This one closes the wrist's bend gearbox and carries its input shaft.

Datum is the outer face of the gearbox's fixed ring, positive outward. The ring is 60 mm across, with twelve M3 clearance holes on a 54 mm circle, the first 15 degrees from straight ahead, and threads beneath. Its seat's rim stops 3 mm below the face. The input's hub, 19 mm across, stands 4.6 mm proud, and a shaft collar of 11 mm reaches to 6. The shaft's sealed bearing, 8 × 19 × 6, lies from 6 to 12, against that collar. A belt pulley 33 mm across starts at 13.5, and its belt runs to the rear.

The gearbox pulls the shaft inward with about 100 N, and the belt pulls sideways with about 150 N. Grease must be put in here without taking the gearbox apart, and must stay in. Build rate is 1,200 a year.

The shaft has to run true to the gear ring, so the ring's pilot and the bearing's seat are bored in one chucking. The loads are light and 6061-T6 is quick to turn, so it is aluminium.

A skirt reaches 2.5 mm down over the ring's 60 mm outside and centres the cap. The flange is 64 mm across and 5 thick, with twelve 3.4 mm holes. From it a cone rises to 13 mm, just short of the pulley.

The bearing goes in from the gearbox side against a shoulder at 12 mm. The gearbox pulls the other way, off that shoulder, and the press fit alone shouldn't be trusted with that. Two M3 threads on a 26 mm circle, each in a 10 mm spot face, take screws with large washers that hold the outer ring.

The grease inlet is an M6 thread that a set screw closes, 19.5 mm in front of the axis, on the side away from the belt.

Between bare metal faces grease would creep out, so the cap's face goes onto the ring with a thin film of liquid gasket, kept off the gearbox's teeth. The land inside the twelve screw holes is only 2.5 mm wide, too narrow for an O-ring's groove. Grease can also creep under the ring and out by the 0.5 mm gap between the skirt and the seat's rim, so the seat's designer is asked for the same film beneath the ring. The two M3 threads run right through to the pulley's side, so their screws go in with thread locker, which seals the threads too.

CAD program (CadQuery, mm):

```python
"""Bend cap. The origin is the wrist centre, with Z outward along the shaft and X to the front: the outer face of the gearbox's fixed ring lies at z = 52.5."""

import cadquery as cq

CLEAR = {3: 3.4, 4: 4.5, 5: 5.5, 6: 6.6, 8: 9, 10: 11, 12: 13.5}

WRIST_PLUG = 6  # the wrist's grease plugs are set screws of this size, with thread sealant

SHAFT_BEARING_WIDTH = 6  # 698, sealed; C4, for the press fits on both its rings
SHAFT_BEARING_SEAT = 19 - 0.015  # the diameter of a bore that the outer ring is pressed into
CUP_OD = 60
CUP_SPLINE = 6.5
CUP_HUB = 4.6
CUP_ROOM = 45.5
BEND_SEAT = 46
PULLEY_Y = 66
SHIM = 0.5
SPLINE_PILOT = BEND_SEAT + 3.5

BEND_HUB = BEND_SEAT + CUP_SPLINE + CUP_HUB
BEND_BEARING_Y = PULLEY_Y - 3 * SHIM - SHAFT_BEARING_WIDTH
SPLINE_TOP, BEND_CAP_TOP = BEND_SEAT + CUP_SPLINE, BEND_SEAT + CUP_SPLINE + 5
# The face on the ring, at SPLINE_TOP, goes on with a thin film of liquid gasket
BEND_CAP_PROFILE = [
    (CUP_OD / 2, SPLINE_PILOT + 0.8),
    (CUP_OD / 2 + 0.3, SPLINE_PILOT + 0.5),
    (CUP_OD / 2 + 1.7, SPLINE_PILOT + 0.5),
    (CUP_OD / 2 + 2, SPLINE_PILOT + 0.8),
    (CUP_OD / 2 + 2, BEND_CAP_TOP - 0.5),
    (CUP_OD / 2 + 1.5, BEND_CAP_TOP),
    (23, BEND_CAP_TOP),
    (23, BEND_CAP_TOP + 2),
    (14, PULLEY_Y - SHIM),
    (8, PULLEY_Y - SHIM),
    (8, BEND_BEARING_Y + SHAFT_BEARING_WIDTH),
    (SHAFT_BEARING_SEAT / 2, BEND_BEARING_Y + SHAFT_BEARING_WIDTH),
    (SHAFT_BEARING_SEAT / 2, BEND_HUB + 1.2),
    (SHAFT_BEARING_SEAT / 2 + 0.4, BEND_HUB + 0.8),
    (11, BEND_HUB + 0.8),
    (11, SPLINE_TOP + 1.5),
    (CUP_ROOM / 2, SPLINE_TOP + 1.5),
    (CUP_ROOM / 2, SPLINE_TOP),
    (CUP_OD / 2, SPLINE_TOP),
]
BEND_GREASE_SINK = 5
BEND_GREASE_DEPTH = BEND_CAP_TOP + 0.5 - SPLINE_TOP + BEND_GREASE_SINK
KEEPER_WASHER = (3.2, 9, 0.8)  # ISO 7093
KEEPER_SCREW = 3  # with thread locker, which also seals their through threads
KEEPER_SINK = BEND_BEARING_Y - SPLINE_TOP

cap = cq.Workplane("XZ").polyline(BEND_CAP_PROFILE).close().revolve(360, (0, 0, 0), (0, 1, 0))

# Cap screws
cap = (
    cap.copyWorkplane(cq.Workplane("XY", origin=(0, 0, BEND_CAP_TOP)))
    .polarArray(54 / 2, 15, 360, 12)
    .hole(CLEAR[3], BEND_CAP_TOP - SPLINE_TOP)
)

# Grease inlet: its counterbore just reaches the foot of the cone, at the front
inlet = (
    cq.Workplane("XZ", origin=(19.5, 0, BEND_CAP_TOP + 2 + BEND_GREASE_SINK))
    .polyline([
        (0, 0),
        (7 / 2, 0),
        (7 / 2, -BEND_GREASE_SINK),
        (WRIST_PLUG / 2, -BEND_GREASE_SINK),
        (WRIST_PLUG / 2, -BEND_GREASE_DEPTH),
        (0, -BEND_GREASE_DEPTH),
    ])
    .close()
    .revolve(360, (0, 0, 0), (0, 1, 0))
)
cap = cap.cut(inlet)

# Keeper screws, sunk from below
cap = (
    cap.copyWorkplane(cq.Workplane(cq.Plane((0, 0, SPLINE_TOP), (1, 0, 0), (0, 0, -1))))
    .polarArray(26 / 2, 90, 360, 2)
    .cboreHole(KEEPER_SCREW, KEEPER_WASHER[1] + 1, KEEPER_SINK, PULLEY_Y - SHIM - SPLINE_TOP)
)

result = cap
```
